- Centres and insulates one end of a tubular foil heater; the same ring should serve both ends and two kinds of furnace.
- All radii are from the heater's axis.
- Heater: 34.7 mm inside, 35.3 mm outside, live at 30 V, up to 1,300 °C, in ultra-high vacuum.
- Round it stands a metal sleeve with a 43 mm bore. Inside it stands a 31 mm core.
- Between each heater end and the metal beyond there is 2.3 mm.
- Two 2 mm leads reach the heater through the ring, at ±7.5° from its joint. In one furnace they lie at radius 17.5 mm, in the other at 18.65 mm.
- 96 a year.

Only a ceramic insulates at 1,300 °C, and hot-pressed boron nitride can be turned and drilled with ordinary tools. At 96 a year that beats any ceramic that needs a mould or diamond grinding. It must be a grade without boric oxide binder, which melts near 450 °C and would evaporate into the vacuum.

The ring is a 2 mm flange with a 4 mm spigot. The flange is 42.8 mm across, so the sleeve centres it, and it fills the 2.3 mm gap with 0.3 mm left for growth. The spigot is 34.5 mm across and enters the heater with 0.1 mm of play all round. The 31.2 mm bore clears the core.

One ring serves both furnaces because it has two pairs of 2.2 mm lead holes on opposite sides. One pair is at radius 17.5 mm, the other at 18.65 mm. Turning the ring half round selects the pair.

The price is a thin place: the inner pair leaves only 0.8 mm of ceramic toward the bore, so these rings need careful handling.

The model, in build123d:

```python
"""Cell spacer ring."""

from functools import cache
from math import cos, radians, sin
from build123d import *

SS = "stainless steel 304L"
BRIGHT = "stainless steel"
HERE = Pos(0, 0, 0)
CUT = Mode.SUBTRACT


def up(z):
    return Pos(0, 0, z)


def turn(angle):
    return Rot(0, 0, angle)


def polar(azimuth, r, z=0):
    return Pos(r * cos(radians(azimuth)), r * sin(radians(azimuth)), z)


def both(v):
    return (-v, v)


def rod(d, z0, z1, *at, mode=Mode.ADD):
    with Locations(*[a * up((z0 + z1) / 2) for a in at or [HERE]]):
        Cylinder(d / 2, abs(z1 - z0), mode=mode)


def hole(d, z0, z1, *at):
    rod(d, z0, z1, *at, mode=CUT)


def outline_of(points, plane=Plane.XY):
    """A closed outline; a third number rounds that corner."""
    with BuildSketch(plane) as outline:
        with BuildLine():
            Polyline(*[p[:2] for p in points], close=True)
        make_face()
        for x, y, r in (p for p in points if len(p) == 3):
            fillet(outline.vertices().sort_by_distance((x, y, 0))[0], r)
    return outline.sketch


def turned(profile, *at, mode=Mode.ADD):
    """Revolves a closed (radius, z) profile."""
    with BuildPart() as body:
        revolve(outline_of(profile, Plane.XZ), Axis.Z)
    with Locations(*(at or [HERE])):
        add(body.part, mode=mode)


def stepped(z0, steps, *at, bore=0, mode=Mode.ADD):
    """A turned body from z0 through (diameter, up to z) steps."""
    profile, z = [(bore / 2, z0)], z0
    for d, to in steps:
        profile += [(d / 2, z), (d / 2, to)]
        z = to
    turned(profile + [(bore / 2, z)], *at, mode=mode)


PIECES = {}


def listed(**entry):
    """Enters make_<piece> in the parts list under its own name."""
    def enter(function):
        folder = function.__name__.removeprefix("make_")
        words = " ".join(w.upper() if w in ("a", "b") or w[:2] == "cf" else w.capitalize() if w[1:2].isdigit() else w for w in folder.split("_"))
        make = cache(function)
        make.title = words[0].upper() + words[1:]
        PIECES[make.title] = entry if "bought" in entry else {"folder": folder, **entry}
        return make
    return enter


def made(material=SS, finish=BRIGHT, **more):
    return listed(material=material, finish=finish, **more)


FOIL_T = 0.3
LEAD_D = 2
CELL_BORE = 43
CELL_HEATER_R = 17.5
CELL_RING_T = 2
CRUCIBLE_D = 31
CELL_RUNS = 24
LEAD_ON_FOIL = (FOIL_T + LEAD_D) / 2
CELL_LEADS, NOZZLE_LEADS = ([polar(azimuth, CELL_HEATER_R + out) for azimuth in both(180 / CELL_RUNS)] for out in (0, LEAD_ON_FOIL))
CELL_RING_HOLES = [*CELL_LEADS, *[turn(180) * at for at in NOZZLE_LEADS]]


def spacer_ring(core, heater_r, shield, leads):
    """Its spigot centres an end of the heater."""
    with BuildPart() as p:
        stepped(-CELL_RING_T - 4, [(2 * heater_r - 0.5, -CELL_RING_T), (shield - 0.2, 0)], bore=core + 0.2)
        hole(LEAD_D + 0.2, -CELL_RING_T - 4, 0, *leads)
    return p.part


@made("ceramic BN", "white ceramic")
def make_cell_spacer_ring():
    """Turned half round, it takes the leads of the furnace that has them at radius 18.65."""
    return spacer_ring(CRUCIBLE_D, CELL_HEATER_R, CELL_BORE, CELL_RING_HOLES)


result = make_cell_spacer_ring()
```
